Between the two rotors of a cargo drone, a still cover in two halves shields the control gear from rain and from air at up to 35 m/s; this is the half at +y, 24 a year. Measured from the mast's axis and the mid-height of the gear, with x aft, it meets the other half at y = 0, leaves room for a turning 100 mm neck that enters at z = ±104, and fixes to two M4 threads in a flat edge at y = 33, z = 0, x = 140 and 188, while two 4.2 mm tapping screws come through the other half along y at x = −123, z = ±70, and reach 10 mm past the joint. Inside stand six actuators 36 mm in diameter on a 98 mm radius, at 30° and every 60° from there, up to 100 mm above and below; leads beside them reach a radius of 126 mm from 90° forward but only 114 mm at 60°, and a circuit board ends at x = 200.

The air load is small: at 35 m/s about 750 Pa on 0.41 × 0.23 m, or 70 N. A 2.5 mm wall in PA12 is enough, and powder printing makes the closed shape with its inner posts in one piece, without a mould for 24 a year.

The front is an arc of 132 mm radius, which leaves 129.5 mm inside for the leads. Behind the mast the sides run straight to a 15 mm tail radius, so the air closes behind the cover. Inside, each side comes within 118 mm of the axis at 66°, about 4 mm clear of the leads, which are drawn in there. The top and bottom openings are 105 mm, 2.5 mm clear of the neck all round.

Two 14 mm posts reach in to the flat edge at y = 33. Each M4 head sits at the bottom of its post on a 4 mm floor, so tightening it doesn't pull the thin wall inward. At the nose two 16 mm posts have 3.3 mm pilot holes, 14 mm deep, for the tapping screws.

CAD program (FreeCAD, mm):

```python
"""Starboard fairing."""

import math
import FreeCAD as App
import Part
from FreeCAD import Vector

CLEAR = {3: 3.4, 4: 4.5, 5: 5.5, 6: 6.6, 8: 9, 10: 11, 12: 13.5, 16: 17.5, 20: 22}
SHEET_PILOT = 3.3


def sin(degrees):
    return math.sin(math.radians(degrees))


def cos(degrees):
    return math.cos(math.radians(degrees))


def disc(d, y0, y1, at):
    x, z = at
    return Part.makeCylinder(d / 2, y1 - y0, Vector(x, y0, z), Vector(0, 1, 0))


NECK_D = 100
FAIRING_SCREWS = (140, 188)
CARRIER_TAIL_Y = 33
FAIRING_R, FAIRING_TAIL, FAIRING_TAIL_R, FAIRING_BOTTOM, FAIRING_TOP, FAIRING_T = 132, 262, 15, -111, 119, 2.5
FAIRING_NOSE_SCREWS = (-70, 70)


def fairing_form(inset):
    z = FAIRING_BOTTOM + inset
    r, tail = FAIRING_R - inset, FAIRING_TAIL_R - inset
    shoulder = Vector(-inset * 0.8, r, z)
    tip = Vector(FAIRING_TAIL + tail * sin(24), tail * cos(24), z)
    low_shoulder = Vector(shoulder.x, -shoulder.y, z)
    low_tip = Vector(tip.x, -tip.y, z)
    plan = Part.Wire([
        Part.Arc(shoulder, Vector(-r, 0, z), low_shoulder).toShape(),
        Part.makeLine(low_shoulder, low_tip),
        Part.Arc(low_tip, Vector(FAIRING_TAIL + tail, 0, z), tip).toShape(),
        Part.makeLine(tip, shoulder),
    ])
    form = Part.Face(plan).extrude(Vector(0, 0, FAIRING_TOP - FAIRING_BOTTOM - 2 * inset))
    shoulders = [e for e in form.Edges if all(v.X < 1 for v in e.Vertexes)
                 and abs(e.Vertexes[0].Z - e.Vertexes[-1].Z) > 1]
    form = form.makeFillet(40 - inset, shoulders)
    rims = [e for e in form.Edges if abs(e.Vertexes[0].Z - e.Vertexes[-1].Z) < 1e-4]
    return form.makeFillet(7 - inset, rims)


def fairing_half(nose_hole):
    bosses = [disc(14, CARRIER_TAIL_Y, FAIRING_R, (x, 0)) for x in FAIRING_SCREWS]
    bosses += [disc(16, 0, 70, (9 - FAIRING_R, z)) for z in FAIRING_NOSE_SCREWS]
    cavity = fairing_form(FAIRING_T)
    for boss in bosses:
        cavity = cavity.cut(boss)
    half = fairing_form(0).cut(cavity)
    half = half.common(Part.makeBox(500, 200, 300, Vector(-200, 0, -150)))

    cuts = [Part.makeCylinder((NECK_D + 5) / 2, FAIRING_TOP - FAIRING_BOTTOM, Vector(0, 0, FAIRING_BOTTOM))]
    for x in FAIRING_SCREWS:  # screw pockets
        cuts.append(disc(CLEAR[4], 0, FAIRING_R, (x, 0)))
        cuts.append(disc(9, CARRIER_TAIL_Y + 4, FAIRING_R, (x, 0)))
    for z in FAIRING_NOSE_SCREWS:
        cuts.append(disc(nose_hole, 0, 14, (9 - FAIRING_R, z)))
    for tool in cuts:
        half = half.cut(tool)
    return half.removeSplitter()


result = fairing_half(SHEET_PILOT)
Part.show(result)
```
